- Four of these hang a pan servo under the base plate of a camera mount; 4,000 a year.
- Datum: the upper face of the servo's lug, z = 0. The base plate's underside is at z = 19.05.
- The lug is 2.5 mm thick with a moulded 4.5 mm hole. A rib on it starts 4.2 mm from the hole's centre. The wall of the servo's case, which rises 5.5 mm above the lug, is 3.7 mm from that centre. A 4-40 x 1/4 screw comes up through the hole.
- The base plate has a 3 mm hole; a 4-40 screw stands 3.3 mm out of its underside.
- The servo's shaft is already centred by a bearing, so the posts mustn't force the servo sideways, yet it mustn't slide away if a screw slackens.
- A hard shove on the camera puts roughly 100 N across each post.

The servo is located by its shaft, so the post should hold it with play. A 4.2 mm spigot enters the 4.5 mm lug hole: loose enough not to fight the bearing, close enough to catch the servo. It is 2.2 mm long in a 2.5 mm lug, so the screw's head clamps the lug against the shoulder and not against the spigot.

The body is 6.35 mm bright bar in 6061-T6, which stays 1 mm clear of the rib and 0.5 mm clear of the servo's case. With both ends held, 100 N gives 100 x 19.05 / 2 = 950 N mm. Over a section modulus of 24 mm³ that is 40 MPa, far below yield.

It is turned and drilled 2.25 mm right through, then tapped 4-40 for 7.5 mm from each end. The shoulder's edge is broken by only 0.1 mm, to keep the narrow ring that bears on the lug.

CAD program (CadQuery, mm):

```python
"""Post. Drawn with its spigot up: z = 0 is the end on the base plate, and the lug's upper face is at z = 19.05."""

import cadquery as cq

LEAD_IN = 0.3  # chamfer on the post's two ends
MOUTH = 0.15  # chamfer on tapped holes
NO4 = 2.845
NO4_DRILL = 2.25
ROD_D, POST_L = 6.35, 19.05
POST_THREAD = 7.5
SPIGOT_D, SPIGOT_L, SPIGOT_EDGE = 4.2, 2.2, 0.1  # each post enters its moulded lug hole with play: the shaft centres the pan servo, and the spigots keep it from sliding away


def tapped_ends(rod, thread, depth):
    """A thread with a chamfered mouth in each end of a rod."""
    for end in (">Z", "<Z"):
        rod = rod.faces(end).workplane().cskHole(thread, thread + 2 * MOUTH, 90, depth)
    return rod


def stepped_rod(length, d, collar_d, collar_l, shoulder_edge=LEAD_IN):
    """A journal of diameter d with a collar at its foot, standing on z = 0."""
    return (
        cq.Workplane("XY")
        .circle(collar_d / 2)
        .extrude(collar_l)
        .faces("<Z").edges().chamfer(LEAD_IN)
        .faces(">Z").edges().chamfer(shoulder_edge)
        .faces(">Z").workplane()
        .circle(d / 2)
        .extrude(length - collar_l)
        .faces(">Z").edges().chamfer(LEAD_IN)
    )


post = stepped_rod(POST_L + SPIGOT_L, SPIGOT_D, ROD_D, POST_L, SPIGOT_EDGE)
post = post.faces(">Z").workplane().hole(NO4_DRILL)
post = tapped_ends(post, NO4, POST_THREAD)

result = post
```
